Design the plate that carries the controls, about 8.3 kg, upright and lengthwise in a mains cabinet. Lengths run from the cabinet's middle, heights from the shop floor.

- End frames: 1,020 mm apart. M6 nuts in their rails at heights 144.5 and 608.5, 25 mm behind the device face.
- Free height: 124.5 to 628.5. Cooling air must pass above and below.
- M4 screws: device rail at height 510, lengths -460, -170 and 220; drives at -400, -320, -240, -160 and -30, heights 220 and 380; air valve at 340, heights 340 and 430.
- M3 screws: a circuit board, 80 x 50 pattern about (130, 300).
- M5 earth screws: (140, 450) and (±420, 420).
- Cable bundles pass through 46 mm grommet holes at -90 and 250, height 580.

Devices are fitted from the front only. Ten a year.

The plate must hold device screws without nuts behind them, earth the devices, and leave air gaps. I take 2.5 mm galvanised sheet, laser-cut and folded. An M4 thread gets 2.5/0.7 = 3.6 turns, enough for devices of 1 kg or less. Zinc needs no paint, so the earth lugs sit on bare metal.

Both ends fold back 40 mm. The flanges meet the end frames and take four M6 screws, 25 mm behind the face. They also stiffen the ends. Top and bottom edges stay flat.

The plate is 1,019 ±0.5 mm long over the flanges, 1 mm less than the gap between the end frames. Two folds hold no better than about ±0.5 mm, so with only 0.1 mm of play, at 1,019.9 mm, it might not go in. The M6 screws draw the flanges out to the frames, about 0.5 mm at each end.

At 490 mm high, the plate leaves 7 mm to the floor sheet and 7 mm to the roof along its whole length, which is the air's way round. The 46 mm grommet holes keep 18 mm of metal above them. The tapped holes follow the device patterns and are drilled after the laser.

The model, in CadQuery:

```python
"""Backplate. x runs along the cabinet from its middle, y points down from height 376.5, and z points back from the device face."""

import cadquery as cq

BOTH = (-1, 1)
CLEAR = {3: 3.4, 4: 4.5, 5: 5.5, 6: 6.6, 8: 9, 10: 11}
SHEET = 1.5
PROFILE = 40
HALF_LENGTH = 550
TABLE_Z = 700
TABLE_T = 20
BAND_H = 50
CORNER_PLATE_Z, CORNER_PLATE_T = 111, 12
FLOOR_Z = CORNER_PLATE_Z + CORNER_PLATE_T
BAND_Z = TABLE_Z - TABLE_T - BAND_H
FRAME_Z = (FLOOR_Z + SHEET, BAND_Z - SHEET)
INNER_Y = HALF_LENGTH - PROFILE
RAIL_Z = (FRAME_Z[0] + PROFILE / 2, FRAME_Z[1] - PROFILE / 2)
OPENING_Z = (FRAME_Z[0] + PROFILE, FRAME_Z[1] - PROFILE)
OPENING_MID = sum(OPENING_Z) / 2
AIR_OUT = (53.5, 385)
CABLE_HOLES, CABLE_HOLE_D = {"heads": (-272, -90), "mast": (-272, 250), "index": (275, 180), "valves": (275, -360), "isolator": (253, 285)}, 40
BACKPLATE_X, BACKPLATE_T, BACKPLATE_H, BACKPLATE_BOLT_X = -60, 2.5, 490, -85
BACKPLATE_HALF = INNER_Y - 0.5  # half its length; the play is for the folds, and the M6 screws draw the flanges out to the end frames
BACKPLATE_FLANGE = 40
CABLE_Z, GROMMET_D = 580, CABLE_HOLE_D + 6
DIN_Z = 510
DIN_BOLTS = (-460, -170, 220)
DRIVE_Y, DRIVE_Z, DRIVE_BOLT = (-400, -320, -240, -160), 300, 80
FEEDER_CONTROL_Y = -30
EARTH_AT = (140, 450)
DOOR_EARTHS = [(s * 420, 420) for s in BOTH]
DUMP_AT = (340, AIR_OUT[1])
DUMP_BOLT = 45
BOARD_Y = 130
BOARD_BOLTS = (40, 25)


def grid(a, b, about=(0, 0)):
    return [(about[0] + s * a, about[1] + t * b) for s in BOTH for t in BOTH]


DRIVE_BOLTS = [(y, DRIVE_Z + s * DRIVE_BOLT) for y in (*DRIVE_Y, FEEDER_CONTROL_Y) for s in BOTH] + [(DUMP_AT[0], DUMP_AT[1] + s * DUMP_BOLT) for s in BOTH]
BACKPLATE_TAPS = {4: [(y, DIN_Z) for y in DIN_BOLTS] + DRIVE_BOLTS, 3: grid(*BOARD_BOLTS, (BOARD_Y, DRIVE_Z)), 5: [EARTH_AT, *DOOR_EARTHS]}

# folded sheet with a flange at each end
inside = (
    cq.Workplane("XY", origin=(0, 0, BACKPLATE_T))
    .box(2 * (BACKPLATE_HALF - BACKPLATE_T), BACKPLATE_H, BACKPLATE_FLANGE - BACKPLATE_T, centered=(True, True, False))
    .edges("|Y and <Z")
    .fillet(BACKPLATE_T)
)
plate = (
    cq.Workplane("XY")
    .box(2 * BACKPLATE_HALF, BACKPLATE_H, BACKPLATE_FLANGE, centered=(True, True, False))
    .edges("|Y and <Z")
    .fillet(2 * BACKPLATE_T)
    .cut(inside)
)

# M6 clearance holes through both flanges
plate = plate.cut(
    cq.Workplane("YZ")
    .pushPoints([(z - OPENING_MID, BACKPLATE_X - BACKPLATE_BOLT_X) for z in RAIL_Z])
    .circle(CLEAR[6] / 2)
    .extrude(INNER_Y, both=True)
)

# cable grommets
plate = plate.cut(
    cq.Workplane("XY")
    .pushPoints([(CABLE_HOLES[name][1], OPENING_MID - CABLE_Z) for name in ("heads", "mast")])
    .circle(GROMMET_D / 2)
    .extrude(BACKPLATE_T)
)

# tapped holes for the devices
for d, points in BACKPLATE_TAPS.items():
    plate = plate.cut(
        cq.Workplane("XY")
        .pushPoints([(y, OPENING_MID - z) for y, z in points])
        .circle(d / 2)
        .extrude(BACKPLATE_T)
    )

result = plate
```
